Two limit switches have to be held beside a turning joint; 400 holders a year. Datum: the joint's axis, with z 0 at the gear wheel's middle plane and y across the holder.

The holder screws to a flat on the gear housing, 73 mm from the axis, with M4 threads at z −4 and z 10 mm, 7.5 mm deep. The housing ends at z −26 mm. Below it the turning rim, 58.5 mm in radius, carries magnets at z −30 mm.

The switches are cylinders 6 mm across and 15 mm long. Their noses must stand 61 mm out, level with the magnets at y +10 and −10 mm, both pointing straight in. A 3 mm lead leaves each one's back, and both leads go off toward +y. On one joint −z is downward, and a stop tooth, 63 to 78 mm out, sweeps past under the holder with its top at z −36 mm. On the other, x points down, 18° off plumb, and −z lies level. Everything is hosed down, and water must not stay in the holder.

Curved lead channels inside a small wedge would need slides in a mould. At 400 a year I print it in PA12 powder, which needs no tool and does not disturb the magnets.

The wedge is 32 mm wide. Its back lies on the flat at 73 mm, and below the housing a foot reaches in to 63 mm, 1.5 mm clear of the housing's end. The underside, at z −35 mm, clears the stop tooth by only 1 mm, so nothing may be added there and no lead may hang out. Two 6.2 mm bores take the switches and stop at 76 mm. A switch pushed home therefore has its nose at exactly 61 mm. The bore is 0.2 mm wider than the switch and does not grip it, so it is glued in.

From each bore a 3.2 mm channel turns toward +y, one on a 10 mm and the other on a 16 mm radius, so the leads lie side by side. The channels are open toward −z through a 2.6 mm mouth. The 3 mm lead clips in, and on the upright joint water runs out. On the other joint the mouths look sideways, and a lip of (3.2 − 2.6) / 2 = 0.3 mm holds back less than a drop. Two sunk M4 seats leave 4 mm of plastic under the heads.

CAD program (build123d, mm):

```python
"""Switch hood. The wedge over the two limit switches; x points away from the joint. Each switch seats on a shoulder, and its lead clips into a channel that is open below."""

import math
from build123d import *

CLEARANCE = {3: 3.4, 4: 4.5, 5: 5.5, 6: 6.6, 8: 9, 10: 10.5}
COUNTERBORE = {4: 8, 5: 9.5, 6: 10.5}
MAGNET_Z = -30
PAD_R = 73
HOOD_W = 32
HOOD_TIP = 98
HOOD_Z = (-35, 22)
HOOD_SCREWS = (-4, 10)
HOOD_SEAT = 4
SWITCH_D, SWITCH_L, SWITCH_R, SWITCH_Y, CRADLE_R, CRADLE_TOP = 6, 15, 61, 10, 63, -27.5
SWITCH_LEAD_D, CHANNEL_MOUTH, CHANNELS = 3, 2.6, ((SWITCH_Y, 86), (-SWITCH_Y, 92))  # a switch's place, and the x on which its lead turns aside


def contour(corners):
    """A closed outline as (point, middle of the arc that reaches it or None). A corner's third number is a chamfer or, if negative, a radius."""
    out = []
    for before, corner, after in zip(corners[-1:] + corners, corners, corners[1:] + corners[:1]):
        here, size = Vector(corner[:2]), corner[2] if len(corner) > 2 else 0
        if not size:
            out.append((here, None))
            continue
        back, on = (Vector(before[:2]) - here).normalized(), (Vector(after[:2]) - here).normalized()
        half = math.radians(back.get_angle(on)) / 2
        reach = size if size > 0 else -size / math.tan(half)
        middle = None if size > 0 else here + (back + on).normalized() * -size * (1 / math.sin(half) - 1)
        out += [(here + back * reach, None), (here + on * reach, middle)]
    return out


def shape(corners, plane=Plane.XZ):
    """The face inside an outline; on the default plane a corner is (radius, height)."""
    points = contour(corners)
    with BuildSketch(plane) as sketch:
        with BuildLine():
            for (start, _), (end, middle) in zip(points[-1:] + points, points):
                if middle is not None:
                    ThreePointArc(start, middle, end)
                elif (end - start).length > 1e-6:
                    Line(start, end)
        make_face()
    return sketch.sketch


def turn(corners, mode=Mode.ADD, plane=Plane.XY):
    """Revolves an outline about the plane's normal."""
    return revolve(shape(corners, Plane(plane.origin, plane.x_dir, -plane.y_dir)), Axis(plane.origin, plane.z_dir), mode=mode)


def band(inner, outer, low, high, edge=0):
    return [(inner / 2, low, edge * bool(inner)), (outer / 2, low, edge), (outer / 2, high, edge), (inner / 2, high, edge * bool(inner))]


def facing(origin, normal, x=None):
    return Plane(origin=origin, x_dir=x, z_dir=normal)


def polar(radius, angle):
    return radius * math.cos(math.radians(angle)), radius * math.sin(math.radians(angle))


def radial(radius, angle, z):
    """The plane that faces outward at that place on a drum."""
    return facing((*polar(radius, angle), z), (*polar(1, angle), 0), (0, 0, 1))


def sink(plane, points, corners):
    """Cuts a round hollow at each point of a plane that faces out of the metal."""
    with BuildPart() as cutter:
        turn(corners)
    add([plane.location * Pos(*point) * cutter.part for point in points], mode=Mode.SUBTRACT)


def hole(plane, points, diameter, depth, above=1):
    sink(plane, points, band(0, diameter, -depth, above))


def counterbored(plane, points, size, seat, depth, above=1):
    wide, narrow = COUNTERBORE[size] / 2, CLEARANCE[size] / 2
    sink(plane, points, [(0, above), (wide, above), (wide, -seat), (narrow, -seat), (narrow, -depth - 1), (0, -depth - 1)])


(low, high), back = HOOD_Z, SWITCH_R + SWITCH_L
with BuildPart() as hood:
    extrude(shape([(CRADLE_R, low), (HOOD_TIP, low, -1.5), (PAD_R + 2, high), (PAD_R, high), (PAD_R, CRADLE_TOP), (CRADLE_R, CRADLE_TOP)]), HOOD_W / 2, both=True)
    hole(facing((CRADLE_R, 0, MAGNET_Z), (-1, 0, 0), (0, 1, 0)), [(y, 0) for y, _ in CHANNELS], SWITCH_D + 0.2, back - CRADLE_R)
    for y, out in CHANNELS:
        with BuildLine():
            bend = TangentArc((back, y, MAGNET_Z), (out, y + out - back, MAGNET_Z), tangent=(1, 0, 0))
            Line(bend @ 1, (out, HOOD_W, MAGNET_Z))
        with BuildSketch(facing((back, y, MAGNET_Z), (1, 0, 0), (0, 1, 0))):
            Circle(SWITCH_LEAD_D / 2 + 0.1)
            Rectangle(CHANNEL_MOUTH, SWITCH_D, align=(Align.CENTER, Align.MAX))
        sweep(mode=Mode.SUBTRACT)
    counterbored(radial(PAD_R + HOOD_SEAT, 0, 0), [(z, 0) for z in HOOD_SCREWS], 4, 0, HOOD_SEAT, above=20)

result = hood.part
```
